Two doors close a dust-tight electrical cabinet. The case is an open box of 1.5 mm sheet, and its bare edge is too thin to carry a seal. A flat part is needed round its mouth.

- Case mouth: 800 mm wide, 600 mm high outside; heights below are from its lower edge
- Seal: foam, 6 mm thick, glued to the front of this part and squeezed to 4 mm
- The doors' folded edges press on the outermost 2 mm of the 800 × 600 outline
- A mounting panel of 740 × 480 mm must pass through afterwards
- A centre bar behind the part is held by two M5 screws on the middle line, at 14 and 586 mm
- 25 a year, in wood dust

The doors press at the very edge, so the part must reach the full 800 × 600 mm outline. The panel limits it inward: a border of 25 mm leaves an opening of 750 × 550 mm, with 5 mm to spare on each side of the panel.

I cut it as one frame from 2 mm DC01. Four strips would waste less sheet, but they would put joints under the seal, and at 25 a year the offcut matters little. A frame from one sheet is also flat, which the seal needs to be squeezed evenly.

The frame is welded all round to the case, so no dust gets in behind the seal, and is then powder-coated. Two 5.5 mm holes take the centre bar's screws, with about 8 mm of metal left toward the opening.

The part in build123d (millimetres):

```python
"""Cabinet rim."""

import math
from build123d import *

CLEAR = {4: 4.5, 5: 5.5, 6: 6.6, 8: 9, 10: 11, 12: 13.5, 16: 17.5, 18: 18.5}  # clearance holes
CABINET_W = 800
CABINET_H = 600
CASE_RIM = 25
RIM_T = 2
MULLION_SCREW_Z = (14, CABINET_H - 14)
ADD = Mode.ADD
CUT = Mode.SUBTRACT


def both(size):
    """From half of size below the middle to half above it."""
    return (-size / 2, size / 2)


def outline(*points):
    """A face through points (u, v), with a radius at those given as (u, v, radius)."""
    if sum(a[0] * b[1] - a[1] * b[0] for a, b in zip(points, points[1:] + points[:1])) < 0:
        points = points[::-1]
    with BuildSketch() as face:
        Polygon(*[p[:2] for p in points], align=None)
        for radius in sorted({p[2] for p in points if len(p) > 2}):
            corners = [p for p in points if p[2:] == (radius,)]
            fillet([v for v in face.vertices() if any(math.dist((v.X, v.Y), p[:2]) < 0.001 for p in corners)], radius)
    return face.sketch


def oblong(u, v, radius=0):
    """A rectangle between the pairs u and v."""
    return outline(*[(a, b, radius) if radius else (a, b) for a, b in ((u[0], v[0]), (u[1], v[0]), (u[1], v[1]), (u[0], v[1]))])


def prism(axis, face, span, mode=ADD):
    """Extrudes a face over span. Its u and v are the two other axes, in the order x, y, z."""
    plane, sense = {"x": (Plane.YZ, 1), "y": (Plane.XZ, -1), "z": (Plane.XY, 1)}[axis]
    extrude(plane.offset(sense * span[0]) * face, amount=sense * (span[1] - span[0]), dir=plane.z_dir, mode=mode)


def rounds(axis, spots, diameter, span, mode=ADD):
    with BuildSketch() as face:
        with Locations(*spots):
            Circle(diameter / 2)
    prism(axis, face.sketch, span, mode)


def holes(axis, spots, diameter, span):
    rounds(axis, spots, diameter, span, CUT)


thickness = RIM_T
hole = CLEAR[5]

with BuildPart() as frame:
    prism("x", oblong(both(CABINET_W), (0, CABINET_H), 3), (0, thickness))
    prism("x", oblong(both(CABINET_W - 2 * CASE_RIM), (CASE_RIM, CABINET_H - CASE_RIM), 5), (0, thickness), CUT)
    holes("x", [(0, z) for z in MULLION_SCREW_Z], hole, (0, thickness))

result = frame.part
```
